Fingers must be kept out of the gear mesh that tilts a glass lifter. A steel plate already shuts one side; this guard shuts the rest. Datum: the pinion's axis and the plate's inner face.

- Pinion: tip radius 37.2 mm, its teeth 6 to 30 mm from the plate.
- Sector: tip radius 162.8 mm, turning about a centre 192 mm away, 8 to 28 mm from the plate. It needs an opening, as small as will clear it. Its teeth end 9.25° past the line of centres with the glass upright, and 7.25° and 8.75° past it at the two ends of the tilt, -2° and 108°. The cheek that carries it, 28 to 38 mm from the plate, stays within 130 mm of the sector's centre where it passes the pinion.
- Plate: 12 mm thick and 90 mm wide, from 32 mm on the sector's side of the axis to 41 mm on the far side. Its far edge has two M5 threads at mid-thickness, 44 mm apart.
- It comes off for greasing without disturbing the gears.
- No load but a knock; painted, outdoors. 60 a year.

A shallow box with one open side, folded from one laser-cut blank of 1.5 mm DC01, will do the job, given the changes asked of its neighbours below. At this number that needs no tooling.

The floor covers the whole of the pinion's end with 3.5 mm to spare, and runs on as a lip, 84 mm wide, to 48 mm from the axis. Two side walls stand 90 mm apart outside, which leaves 6.3 mm beside the tooth tips. They reach 32 mm toward the sector. There their inner corners lie √(160² + 43.5²) = 165.8 mm from the sector's centre, so its teeth pass with 3 mm of clearance.

These walls are 34 mm high and stop 1 mm short of the plate, so they can't hold the hood off its seat. The far wall is 47 mm high and laps the plate's edge over its full thickness. Two 5.5 mm holes there take the M5 screws. With those out, the hood pulls straight off.

The hood doesn't keep fingers out by itself. Sector, plate and cheek must suit it, and these changes are asked of their designers before the lifter runs:

- The mouth's corners lie atan(43.5/160) = 15.2° off the line of centres, but the sector's teeth end sooner. With the glass upright that leaves a gap of 20 mm at the upper wall, and 25 mm at -2°; as the tilt starts, the sector's end shears past the wall's edge. So the sector's designer is asked for three more teeth at each end, 13.5°: they then end at least 7.25 + 13.5 = 20.75° past the line, and fill the mouth over the whole tilt.
- The pinion's tips stand 37.2 - 32 = 5.2 mm out past the side walls and the plate. If the floor ended there too, a finger on either face of the sector could reach the mesh. The floor's lip shuts off one face. For the other, the plate's designer is asked for a 3 mm strip, 85 mm wide, on the plate's inner face from 30 to 48 mm, welded along the plate's edge. That leaves slots of 5.5 and 5 mm beside the sector, which end 10.8 mm beyond the tips; ISO 13857 asks for 10 mm at slots up to 6 mm. The floor's edge then lies 192 - 48 = 144 mm from the sector's centre, and toward full tilt the cheek would close on it to less than the 25 mm that ISO 13854 asks for a finger. So the cheek's designer is asked to cut it back to 144 - 25 = 119 mm from that centre where it passes the floor.

The model, in FreeCAD:

```python
"""Pinion hood. Open toward the sector only, whose teeth pass its mouth by 3 mm.

The floor's outer face lies on z = 0 and the mouth faces -x; the pinion's axis is at x = -5.25, y = 0, and the plate's inner face at z = 35.
"""

import math

import FreeCAD as App
import Part
from FreeCAD import Vector

SEAM_GAP = 0.3
GUARD_T = 1.5
LEG_X = 170
LEG_W = 50
STEADY_T = 12
STEADY_TAIL = 41
HOOD_X, HOOD_MOUTH, HOOD_H, HOOD_SCREW = -98, 32, 90, 22
HOOD_LIP = 48  # from the pinion's axis to the floor's edge, 10.8 beyond the pinion's tips
LEG_IN = LEG_X - LEG_W / 2


def block(xs, ys, zs):
    """A box between two values on each axis."""
    return Part.makeBox(xs[1] - xs[0], ys[1] - ys[0], zs[1] - zs[0], Vector(xs[0], ys[0], zs[0]))


def tray(width, length, t, radius, walls):
    """A folded sheet on z = 0; walls gives the height of the wall on each side that has one ("+x", "-y" ...). Corners are relieved."""
    zone = radius + t
    reach = {side: (width if side[1] == "x" else length) / 2 - zone * (side in walls) for side in ("+x", "+y", "-x", "-y")}
    floor = block((-reach["-x"], reach["+x"]), (-reach["-y"], reach["+y"]), (0, t))
    parts = []
    sides = list(reach)
    for k, side in enumerate(sides):
        if side in walls:
            before, after = sides[k - 1], sides[(k + 1) % 4]
            start, end = reach[before] - t * (before in walls), reach[after] - t * (after in walls)
            x, top = reach[side], walls[side]

            def on_arc(r, angle):
                a = math.radians(angle)
                return Vector(x + r * math.cos(a), -start, zone + r * math.sin(a))

            outer = [on_arc(zone, a) for a in (-90, -45, 0)]
            inner = [on_arc(radius, a) for a in (0, -45, -90)]
            outer_top = Vector(x + zone, -start, top)
            inner_top = Vector(x + radius, -start, top)
            bend = Part.Wire([
                Part.Arc(*outer).toShape(),
                Part.LineSegment(outer[2], outer_top).toShape(),
                Part.LineSegment(outer_top, inner_top).toShape(),
                Part.LineSegment(inner_top, inner[0]).toShape(),
                Part.Arc(*inner).toShape(),
                Part.LineSegment(inner[2], outer[0]).toShape(),
            ])
            wall = Part.Face(bend).extrude(Vector(0, start + end, 0))
            ear = radius + t - SEAM_GAP  # above the relief the wall reaches on to its neighbour
            upper = block((x + radius, x + zone), (-start - ear * (before in walls), end + ear * (after in walls)), (zone + t, top))
            for shape in (wall, upper):
                parts.append(shape.rotated(Vector(0, 0, 0), Vector(0, 0, 1), 90 * k))
    return floor.multiFuse(parts).removeSplitter()


HOOD_W, HOOD_DEEP = HOOD_MOUTH + STEADY_TAIL + GUARD_T, LEG_IN + HOOD_X
HOOD_HOLES = [(s * HOOD_SCREW, HOOD_DEEP - STEADY_T / 2) for s in (1, -1)]

hood = tray(HOOD_W, HOOD_H, GUARD_T, GUARD_T, {"+x": HOOD_DEEP, **dict.fromkeys(("+y", "-y"), HOOD_DEEP - STEADY_T - 1)})
bend = HOOD_H / 2 - 2 * GUARD_T  # the lip is as wide as the flat floor between the side walls' bends
lip = block((HOOD_MOUTH - HOOD_LIP - HOOD_W / 2, -HOOD_W / 2), (-bend, bend), (0, GUARD_T))
hood = hood.fuse(lip).removeSplitter()
for y, z in HOOD_HOLES:
    hood = hood.cut(Part.makeCylinder(5.5 / 2, GUARD_T + 2, Vector(HOOD_W / 2 - GUARD_T - 1, y, z), Vector(1, 0, 0)))

result = hood
Part.show(result)
```
